A quad's damper piston has to pass oil easily as the unit shortens and hold it back as it extends. It carries the valve discs and a sealing ring.

- Cylinder: 20.0 mm bore. The ring is PTFE, 20 mm outside, 18 mm inside and 3 mm wide, and needs a little play.
- Rod: 6 mm stem through the middle, with 9.4 mm of length left for the piston.
- Above: a spacer 9 mm across, and round it a check disc of 17.5 mm with a 9.2 mm hole.
- Below: six discs of 17.5 mm, clamped at the centre by an 8 mm shim.
- Each set of discs shuts its own oil ways and must leave the other set's open.
- A small flow must always pass, for slow movement.
- Load: 85 bar from above, at a damping force of 2,000 N.
- 200,000 a year.

Eight oil ways with raised seats would take many cuts in bar, but one stroke in a powder press, so the piston is sintered steel. Everything runs along the axis except the ring's groove, which is turned afterwards.

There are four 3 mm ports each way, on a 13 mm circle, with webs of almost 2 mm between them. Each set ends in lands 0.8 mm high and 0.6 mm wide round the ports. A disc closes only the ports whose lands it touches; oil reaches the others through the gap beneath it. A notch, 2 × 0.3 mm, in one lower land is the constant bleed.

The piston is 19.7 mm across, so it stays 0.15 mm off the cylinder and the ring does the guiding. The groove is 3.15 mm wide with a 17.9 mm root, which lets oil get behind the ring and press it outward. Height over the lands is 8.6 mm.

The model, in FreeCAD:

```python
"""Piston."""

import math

import FreeCAD as App
import Part
from FreeCAD import Vector

PORTS, PORT_D, PORT_CIRCLE = 4, 3, 13  # so many ports each way
LAND_W, LAND_H, LAND_DRAFT = 0.6, 0.8, 10  # the discs lie on raised lands round the ports
PISTON_BLEED = 2
BLEED_DEPTH = 0.3
STEM_HOLE = 6.1
DISC_D = 17.5
SPACER_D = 9
BORE = 20
PISTON_D, PISTON_H = 19.7, 8.6
BAND_GROOVE, BAND_ROOT = 3.15, 17.9  # oil gets behind the ring and presses it on the cylinder

O = Vector(0, 0, 0)
Z = Vector(0, 0, 1)


def ring(outside, bore, height):
    return Part.makeCylinder(outside / 2, height).cut(Part.makeCylinder(bore / 2, height))


def prism(points, direction):
    return Part.Face(Part.makePolygon(points + points[:1])).extrude(direction)


def lands():
    """Spacer seat and crossed port lands, with their narrow face at z = 0."""
    spread = LAND_H * math.tan(math.radians(LAND_DRAFT))
    land_r = PORT_D / 2 + LAND_W
    y = PORT_CIRCLE / 2
    middle = prism(
        [
            Vector(-land_r, -y, 0),
            Vector(land_r, -y, 0),
            Vector(land_r + spread, -y, LAND_H),
            Vector(-land_r - spread, -y, LAND_H),
        ],
        Vector(0, PORT_CIRCLE, 0),
    )
    end = Part.makeCone(land_r, land_r + spread, LAND_H, Vector(0, y, 0), Z, 180)
    slot = middle.multiFuse([end, end.rotated(O, Z, 180)]).removeSplitter()
    spacer = Part.makeCone(SPACER_D / 2, SPACER_D / 2 + spread, LAND_H)
    return spacer.multiFuse([slot, slot.rotated(O, Z, 90)]).removeSplitter()


def ported(blank, bottom, top, bleed):
    """Ports at 0, 90, ... degrees end in lands under the check disc and flow up; those between end in lands on the valve discs and flow down."""
    seat = lands()
    lower = seat.rotated(O, Z, 180 / PORTS).translated(Vector(0, 0, bottom))
    upper = seat.mirror(O, Z).translated(Vector(0, 0, top))
    valve = blank.multiFuse([lower, upper]).removeSplitter()

    holes = [Part.makeCylinder(STEM_HOLE / 2, top - bottom, Vector(0, 0, bottom))]
    port = Part.makeCylinder(PORT_D / 2, top - bottom, Vector(PORT_CIRCLE / 2, 0, bottom))
    for i in range(2 * PORTS):
        holes.append(port.rotated(O, Z, i * 180 / PORTS))
    valve = valve.cut(holes)

    # a notch in one land is the low-speed bleed
    narrow = bleed / 2 - BLEED_DEPTH * math.tan(math.radians(LAND_DRAFT))
    x = PORT_CIRCLE / 2
    notch = prism(
        [
            Vector(x, -bleed / 2, bottom),
            Vector(x, bleed / 2, bottom),
            Vector(x, narrow, bottom + BLEED_DEPTH),
            Vector(x, -narrow, bottom + BLEED_DEPTH),
        ],
        Vector((DISC_D - PORT_CIRCLE) / 2, 0, 0),
    )
    return valve.cut(notch.rotated(O, Z, 180 / PORTS))


def piston_compact():
    piston = Part.makeCylinder(PISTON_D / 2, PISTON_H - 2 * LAND_H, Vector(0, 0, LAND_H))
    return ported(piston, 0, PISTON_H, PISTON_BLEED)


result = piston_compact().cut(
    ring(BORE, BAND_ROOT, BAND_GROOVE).translated(Vector(0, 0, (PISTON_H - BAND_GROOVE) / 2))
).removeSplitter()
Part.show(result)
```
